This part holds the sliding spindle of a milling tailstock and clamps to an upright. Measure from the spindle's axis, at the middle of its feed wheel.

- Spindle: 15.97 mm front journal, whose rear shoulder moves between 6 and 26 mm ahead; 12 mm tail in a 12 x 16 x 12 mm bush, flush at the rear.
- Feed wheel: 36 mm across, 10 mm wide, 0.15 mm end play, turned by thumb.
- M6 lock screw 28.5 mm ahead, near side; M6 dog screw 27 mm behind, far side.
- Upright: 84 mm wide, on the near side of the vertical plane through the axis, its top 17 mm down at the lowest setting, with a scoop 8.5 mm deep that clears the wheel. A ledge at its root is 61 mm down.
- Two M10 studs into that plane, ±25.5 mm along, 49 mm down, 9 kN each.
- Two vertical 6 mm m6 dowels, ±37 mm along, 13 mm to the near side.

Loads: 500 N rearward through the wheel; 300 N down or sideways, 88 mm ahead. Wet with coolant, 2,000 yearly.

Two blocks carry the spindle, and a plate hanging from them takes the studs. Grey iron lets the journal run directly in the casting and holds the threads without inserts. Sand casting it solid, parted at the clamp plane, needs no core.

A 16 mm bore goes through both blocks in one pass, so journal and bush line up. The nose boss carries the bore to 51 mm ahead, which keeps 25 mm of journal supported at full reach instead of 17.

The wheel gap is milled 10.15 mm wide and is open at the top and both sides, so a disc cutter can pass through. The blocks are necked there so the wheel stands out for the thumb. The neck also thins the plate to about 12.5 mm, over a depth of 40 mm. Even if it took the whole 300 x 88 N mm sideways, it would see only about 25 N/mm².

The plate is 18.5 mm thick at the studs for a long M10 thread. It ends 59.5 mm down, 1.5 mm clear of the ledge at the upright's root.

The model, in CadQuery:

```python
"""Head."""

import cadquery as cq

DRAFT = 1
HEAD_L, HEAD_W, HEAD_H, HEAD_CORNER, HEAD_EDGE = 86, 37, 34, 2, 1.5
PLATE_DROP = 59.5
WAIST_X, WAIST_DEPTH, WAIST_R = 17, 7, 12  # on the far side it runs down the plate
BOSS_D, BOSS_L, BOSS_DRAFT, BOSS_R = 26, 8, 3, 2
END_PLAY, GAP_DROP = 0.15, 19.5  # of the wheel in its gap, and the floor of the gap
BORE_D = 16  # reamed through both blocks in one pass
PIN_D = 6
PIN_X = 37
PIN_Y = -13
STUD_D = 10
STUD_X = 25.5
STUD_DROP = 49
KEY_X = -27
KEY_D = 6
WHEEL_W = 10
LOCK_X = 28.5
LOCK_D = 6
GAP_W = WHEEL_W + END_PLAY
NOSE_X = HEAD_L / 2 + BOSS_L
SIDES = (-1, 1)


def waist(level):
    """Three corners of the neck that gives the thumb room at the wheel, in a side at that level."""
    side = 1 if level > 0 else -1
    return [(side * WAIST_X, level), (0, level - side * WAIST_DEPTH), (-side * WAIST_X, level)]


def head_casting():
    """The cast outside of blocks, plate and boss, parted in the plane of the clamp face."""
    end, flank, top = HEAD_L / 2, HEAD_W / 2, HEAD_H / 2
    side = (
        cq.Sketch()
        .polygon([(end, top), *waist(top), (-end, top), (-end, -PLATE_DROP), (end, -PLATE_DROP), (end, top)])
        .vertices("<X or >X")
        .fillet(HEAD_CORNER)
        .reset()
        .vertices(cq.selectors.BoxSelector((-WAIST_X - 1, -HEAD_L, -1), (WAIST_X + 1, HEAD_L, 1)))
        .fillet(WAIST_R)
        .reset()
    )
    plan = (
        cq.Sketch()
        .polygon([(HEAD_L, flank), *waist(flank), (-HEAD_L, flank),
                  (-HEAD_L, -flank), *waist(-flank), (HEAD_L, -flank), (HEAD_L, flank)])
        .vertices()
        .fillet(WAIST_R)
        .reset()
    )
    casting = (
        cq.Workplane("XZ")
        .placeSketch(side)
        .extrude(flank, both=True, taper=DRAFT)
        .intersect(cq.Workplane("XY").placeSketch(plan).extrude(HEAD_L, both=True))
    )
    # Outline of both flanks, without the upright lines inside the waist
    casting = (
        casting.faces()
        .filter(lambda face: abs(face.normalAt().y) > 0.5)
        .edges()
        .filter(lambda e: abs(e.Center().x) > end - 1 or abs(e.startPoint().x - e.endPoint().x) > 0.01)
        .fillet(HEAD_EDGE)
    )
    boss = (
        cq.Workplane("YZ", origin=(end - 1, 0, 0))
        .circle(BOSS_D / 2)
        .extrude(BOSS_L + 1, taper=BOSS_DRAFT)
    )
    # Root and nose of the boss
    reach = BOSS_D / 2 + 0.5
    return (
        casting.union(boss)
        .edges(cq.selectors.BoxSelector((end - 1, -reach, -reach), (NOSE_X + 1, reach, reach), boundingbox=True))
        .filter(lambda e: e.geomType() != "LINE")
        .fillet(BOSS_R)
    )


# Clamp face and underside of the blocks, then the wheel gap
below = (
    cq.Workplane("XY")
    .box(2 * HEAD_L, HEAD_W, PLATE_DROP, centered=(True, False, False))
    .translate((0, -HEAD_W, -HEAD_H / 2 - PLATE_DROP))
)
gap = cq.Workplane("XY", origin=(0, 0, -GAP_DROP)).box(
    GAP_W, HEAD_W, 2 * GAP_DROP, centered=(True, True, False)
)

bore = cq.Workplane("YZ").circle(BORE_D / 2).extrude(NOSE_X + 1, both=True)
pins = (
    cq.Workplane("XY")
    .pushPoints([(side * PIN_X, PIN_Y) for side in SIDES])
    .circle(PIN_D / 2)
    .extrude(HEAD_H, both=True)
)
studs = (
    cq.Workplane("XZ")
    .pushPoints([(side * STUD_X, -STUD_DROP) for side in SIDES])
    .circle(STUD_D / 2)
    .extrude(HEAD_W, both=True)
)
lock = cq.Workplane("XZ").center(LOCK_X, 0).circle(LOCK_D / 2).extrude(HEAD_W / 2)
key = cq.Workplane("ZX").center(0, KEY_X).circle(KEY_D / 2).extrude(HEAD_W / 2)

head = head_casting().cut(below).cut(gap).cut(bore).cut(pins).cut(studs).cut(lock).cut(key)

result = head
```
